A camera pod is tilted by a thin gear that must slip at 1.6 N m when the camera is knocked, and this part carries that gear on the pod's shaft. Take the outer face of the shaft's bearing as datum, whose inner ring is 12.2 mm across outside. The shaft goes on as a 6 mm square, its corners turned to 8 mm across, from 0.2 to 3.5 mm. There a groove for a 6 mm circlip begins, and beyond it a round 6 mm end reaches to 5 mm. The gear has a 22 mm bore and lies from 0.5 to 4.5 mm. A bought tolerance ring, 22 mm across, 3 mm wide and 0.75 mm thick, goes between hub and gear and sets the slip. A fixed cover begins at 5.5 mm. The space is dry and greased, and 60 are needed a year.

Everything has to fit into 5.5 mm of depth, so the hub is a stepped disc with the circlip sunk in its face. I turn it from stainless bar and broach the square.

The tolerance ring lies in a groove 20.5 mm across and 3.1 mm wide. Beside it a 21.97 mm land centres the gear, so the springy ring doesn't have to. A flange of 23.5 mm, 0.6 mm thick, keeps the gear from wandering outward while it slips; it clears the cover by 0.4 mm.

Toward the bearing an 11.5 mm shoulder can touch only the inner ring. A recess 14 mm across takes the circlip, which leaves 3.3 mm of square. At 1.6 N m the square's flanks see about 50 MPa at their edges, little for stainless steel.

The model, in CadQuery:

```python
"""Tilt hub. The hub of the tilt gear's clutch.

z runs along the shaft toward the cover; the bearing's outer face, the brief's datum, lies at z = 32 (CHEEK_FLOOR).
"""

import cadquery as cq

PLAY = 0.03  # a spigot or journal is this much under its bore
THIN_SHOULDER_D = 11.5
FINE_FACE = 4
CLUTCH_D = 22
CLUTCH_T = 0.75
CLUTCH_W = 3
CLUTCH_FLANGE_D = 23.5
CLUTCH_FLANGE_T = 0.6
CHEEK_FLOOR = 32
TILT_TEETH = (32.5, 32.5 + FINE_FACE)
SQUARE = 6
SQUARE_END = 35.5
HUB_RECESS_D = 14

CLUTCH_SEAT_D = CLUTCH_D - PLAY
CLUTCH_GROOVE_D = CLUTCH_D - 2 * CLUTCH_T
CLUTCH_GROOVE = CLUTCH_W + 0.1
TILT_GEAR_AT = CHEEK_FLOOR + 0.2
TILT_HUB_END = TILT_TEETH[1] + CLUTCH_FLANGE_T

hub = (
    cq.Workplane("XY", origin=(0, 0, TILT_TEETH[0]))
    # clutch seat
    .circle(CLUTCH_SEAT_D / 2)
    .extrude(FINE_FACE - CLUTCH_GROOVE)
    .faces("<Z")
    .edges()
    .chamfer(0.3)
    # clutch groove
    .faces(">Z")
    .workplane()
    .circle(CLUTCH_GROOVE_D / 2)
    .extrude(CLUTCH_GROOVE)
    # flange
    .faces(">Z")
    .workplane()
    .circle(CLUTCH_FLANGE_D / 2)
    .extrude(CLUTCH_FLANGE_T)
    # recess
    .faces(">Z")
    .workplane()
    .circle(HUB_RECESS_D / 2)
    .cutBlind(SQUARE_END - TILT_HUB_END)
    # thin shoulder
    .faces("<Z")
    .workplane()
    .circle(THIN_SHOULDER_D / 2)
    .extrude(TILT_TEETH[0] - TILT_GEAR_AT)
    # square bore
    .faces("<Z")
    .workplane()
    .rect(SQUARE, SQUARE)
    .cutThruAll()
)

result = hub
```
